This part joins four finger units and a thumb unit to the wrist of a robot hand. In mm: x across, y toward the back, z toward the fingertips.
- Wrist face z 18: M3 at x 1.5 ± 7.5, y ±7.5; 2 mm dowel at x 1.5, y 10.5.
- Finger units, 13 wide, but 15.4 in front of y 6.5, seat at y 11.5. M2 countersunk screws: x −30.75, z 88.5/94.5; x ±10.25, z 91.5/97.5; x 30.75, z 87/93.
- Their 13 mm motors hang below, centred on y 4.6; leads pass to the back.
- Thumb unit: x −20.5, y 11.5; M2 at z 50/62.5, dowel z 56.2. Its own 13 mm motor lies crosswise in front of the frame, x −7.3 to 24.7, centred on y 0, z 39.
- Rear board, y 14.5: M2 at (±19.5, 83), (±20.5, 43.8).
- Front board and shell, y −3: M2 at x 0/20.5, z 53/77; shell also at (9, 28.2), y −10.5.
- Back shell: 2.2 mm screws at (±20.5, 89.5), (−6.5, 29.8).
- Palm rim: propped at x 0/±20.5, z 94, y −6.2.
- Load: 98 N per finger along z, at y −22.
- 500 yearly, dry.

Four fingers pull with 392 N, about 30 mm in front of the frame's middle: 11.8 N m of bending. The only depth to resist it lies between the motors, where 20.5 − 13 = 7.5 mm is free. So a 2.4 mm plate gets two ribs, 4.4 mm wide and 11.9 mm deep with the plate. Alone they would carry the moment at 57 MPa; edges of holes and windows see more and are to be tested.

Between the finger units the ribs widen to 7.4 mm behind y 7, which leaves 0.05 mm a side and keeps the units square. Toward the wrist the thumb's motor stops the ribs; there the plate thickens to a neck of 6.9 mm, and two toes reach forward for the front pair of M3 screws. Just above the toes a screw hole leaves 24 mm of the neck's width, and the pull is 32.5 mm in front of its middle: 12.7 N m on 190 mm³, or 67 MPa, more than in the ribs. 7075-T6 yields near 500. Windows 10 mm wide let the leads through. Pillars carry the front board, shell and rim.

I mill it from 7075-T6 plate: 500 a year don't pay for a die. All seats but the wrist's face front or back, so the cutter works down level by level.

The part in CadQuery (millimetres):

```python
"""Palm frame. A plate with deep ribs, on a solid neck with two toes."""

import math
import cadquery as cq

PITCH = 20.5
SEATS = [115, 118, 118, 113.5]  # height of each knuckle axis
KNUCKLE_Y = 2
SWING_AT = (-PITCH, -10)  # the thumb's upright axis
WRIST_X = 1.5
DOWEL_D = 2
EYE_D = 2.05
HOUSING_BACK = 9.5
HOUSING_SCREWS = (-20.5, -26.5)
ARM_Z = (32.5, 69.5)
BRACKET_SCREWS, BRACKET_DOWEL = (50, 62.5), 56.2
RIM_POST_Z = (92.2, 96)
RIM_LEDGE_Y = -6.2
FRAME_Y, NECK_Y, RIB_Y, CONTROL_Y = (KNUCKLE_Y + HOUSING_BACK, 13.9), 7, 2, -3
FOOT_Z, FOOT_W, TOE_Y, TOE_W, NECK_TOP = (18, 26), 22, -10.5, 6, 46.3
RIB_W, RIB_TOPS, SEAT_W, SEAT_Z, BOARD_LIFT = 4.4, (96, 86.6), 7.4, (80, 96), 0.6  # the housings sit between the ribs' wide ends
BOSSES = [(PITCH, 77), (0, 53), (0, 77), (PITCH, 53)]  # the first holds the controller alone, the others the palm shell too
FOOT_BOSS, BOSS_TAP = (WRIST_X + 7.5, 28.2), 5.5
BACK_SCREWS = [(-PITCH, 89.5), (PITCH, 89.5), (WRIST_X - 8, 29.8)]
DRIVER_AT = (0, 63)
DRIVER_HOLES = [(-19.5, 20), (19.5, 20), (-PITCH, -19.2), (PITCH, -19.2)]
WRIST_SCREWS, WRIST_DOWEL = [(x, y) for y in (-7.5, 7.5) for x in (-7.5, 7.5)], (0, 10.5)


def polar(r, angle, about=(0, 0)):
    return about[0] + r * math.cos(math.radians(angle)), about[1] + r * math.sin(math.radians(angle))


def heading(a, b):
    return math.degrees(math.atan2(b[1] - a[1], b[0] - a[0]))


def both_sides(*corners):
    """Corners on the right of the v axis, and their mirror images."""
    return (*corners, *((-u, *rest) for u, *rest in reversed(corners) if u))


def deep(corners, y0, y1):
    """A plate with corners (x, z) or (x, z, radius), anticlockwise, from y0 to y1."""
    sketch = cq.Workplane("XZ", origin=(0, y0, 0))
    for i, (u, v, *r) in enumerate(corners):
        at = (u, v)
        start = at
        if r:
            come, go = heading(corners[i - 1], at), heading(at, corners[(i + 1) % len(corners)])
            turn = (go - come + 180) % 360 - 180
            half = math.radians(abs(turn) / 2)
            reach = r[0] * math.tan(half)
            start, end = polar(-reach, come, at), polar(reach, go, at)
            inward = come + turn / 2 + math.copysign(90, turn)
            middle = polar(r[0] / math.cos(half) - r[0], inward, at)
        sketch = sketch.lineTo(*start) if i else sketch.moveTo(*start)
        if r:
            sketch = sketch.threePointArc(middle, end)
    return sketch.close().extrude(y0 - y1)


def block(x0, x1, z0, z1, r, y0, y1):
    """A block with its edges along Y rounded."""
    return (
        cq.Workplane("XZ", origin=((x0 + x1) / 2, y0, (z0 + z1) / 2))
        .rect(x1 - x0, z1 - z0)
        .extrude(y0 - y1)
        .edges("|Y")
        .fillet(r)
    )


def pegs(d, points, y0, y1):
    """Cylinders at points (x, z), from y0 to y1."""
    return cq.Workplane("XZ", origin=(0, y0, 0)).pushPoints(points).circle(d / 2).extrude(y0 - y1)


FINGER_X = [(k - 1.5) * PITCH for k in range(4)]
DRIVER_SCREWS = [(DRIVER_AT[0] - u, DRIVER_AT[1] + v) for u, v in DRIVER_HOLES]
FRAME_SUNK = [(x, seat + z) for x, seat in zip(FINGER_X, SEATS) for z in HOUSING_SCREWS] + [(SWING_AT[0], z) for z in BRACKET_SCREWS]
RIB_X = [-PITCH, 0, PITCH]

tops = [seat + HOUSING_SCREWS[0] + 3 for seat in SEATS]
foot0, foot1, rib, seat = WRIST_X - FOOT_W / 2, WRIST_X + FOOT_W / 2, RIB_W / 2, SEAT_W / 2
face = [(foot0, FOOT_Z[0]), (foot1, FOOT_Z[0]), (foot1 + 1, 25, 4), (27, 43, 4), (27, 79, 4), (34, 84, 2), (34, tops[3], 2), (PITCH + 2, tops[3], 3), (PITCH - 3, tops[2], 2),
        (3 - PITCH, tops[1], 2), (-PITCH - 2, tops[0], 3), (-34, tops[0], 2), (-34, 85, 2), (-25.5, 79, 4), (-25.5, 42, 4), (foot0 - 1, 25, 4)]
head = [(rib, SEAT_Z[0] - 4, 4), (seat, SEAT_Z[0], 2), (seat, SEAT_Z[1], 1)]
ribs = [(x + u, *rest) for x in RIB_X[:0:-1] for u, *rest in both_sides((rib, NECK_TOP, 2.6), *head)]
neck = [(foot0, FOOT_Z[0]), (PITCH + rib, FOOT_Z[0]), *ribs[1:], (foot0 + 2, NECK_TOP, 1), (foot0 - 1.5, 33, 4), (foot0 - 1.5, 25)]
thumb_rib = [(u - PITCH, *rest) for u, *rest in both_sides((rib, ARM_Z[1] + 3.5, 1.5), *head)]


def pillar(x, low, high, top):
    return block(x - rib, x + rib, low, high, 1.5, top, FRAME_Y[0])


frame = (
    deep(face, *FRAME_Y)
    .union(deep(neck, NECK_Y, FRAME_Y[0]).intersect(deep(face, 0, 20)))
    .union(deep(thumb_rib, NECK_Y, FRAME_Y[0]))
)
for x, top in zip(RIB_X[1:], RIB_TOPS):
    frame = frame.union(pillar(x, NECK_TOP, top, RIB_Y))
for x, z in BOSSES:
    frame = frame.union(pillar(x, z - rib, z + rib, CONTROL_Y))
for x in RIB_X:
    frame = frame.union(pillar(x, *RIM_POST_Z, RIM_LEDGE_Y + 0.05))
for (x, _), top in zip(WRIST_SCREWS, (FOOT_Z[1], FOOT_BOSS[1] + rib)):
    frame = frame.union(block(WRIST_X + x - TOE_W / 2, WRIST_X + x + TOE_W / 2, FOOT_Z[0], top, 0.5, TOE_Y, NECK_Y))
for way in (-1, 1):
    frame = frame.cut(block(way * PITCH / 2 - 5, way * PITCH / 2 + 5, NECK_TOP + 1.5, 76, 3, 0, 20))  # ways for the motors' tails

frame = (
    frame.union(pegs(4.4, DRIVER_SCREWS, FRAME_Y[1], FRAME_Y[1] + BOARD_LIFT))
    .cut(pegs(2, DRIVER_SCREWS, FRAME_Y[1] + BOARD_LIFT - BOSS_TAP, 20))
)

# For M2 countersunk heads, ISO 10642.
frame = (
    frame.copyWorkplane(cq.Workplane("ZX", origin=(0, FRAME_Y[1], 0)))
    .pushPoints([(z, x) for x, z in FRAME_SUNK])
    .cskHole(2.2, 4.6, 90, depth=3)
)

frame = (
    frame.cut(pegs(EYE_D, [(SWING_AT[0], BRACKET_DOWEL)], 0, 20))
    .cut(pegs(2, BOSSES, CONTROL_Y, CONTROL_Y + BOSS_TAP))
    .cut(pegs(2, [FOOT_BOSS], TOE_Y, TOE_Y + BOSS_TAP))
    .cut(pegs(2.4, BACK_SCREWS, 0, 20))
    .cut(pegs(4.6, BACK_SCREWS, NECK_Y, FRAME_Y[0]))
)

foot = cq.Workplane("XY", origin=(WRIST_X, 0, FOOT_Z[0]))
frame = (
    frame.cut(foot.pushPoints(WRIST_SCREWS).circle(3 / 2).extrude(FOOT_Z[1] - 2 - FOOT_Z[0]))
    .cut(foot.pushPoints([WRIST_DOWEL]).circle(DOWEL_D / 2).extrude(4))
)

result = frame
```
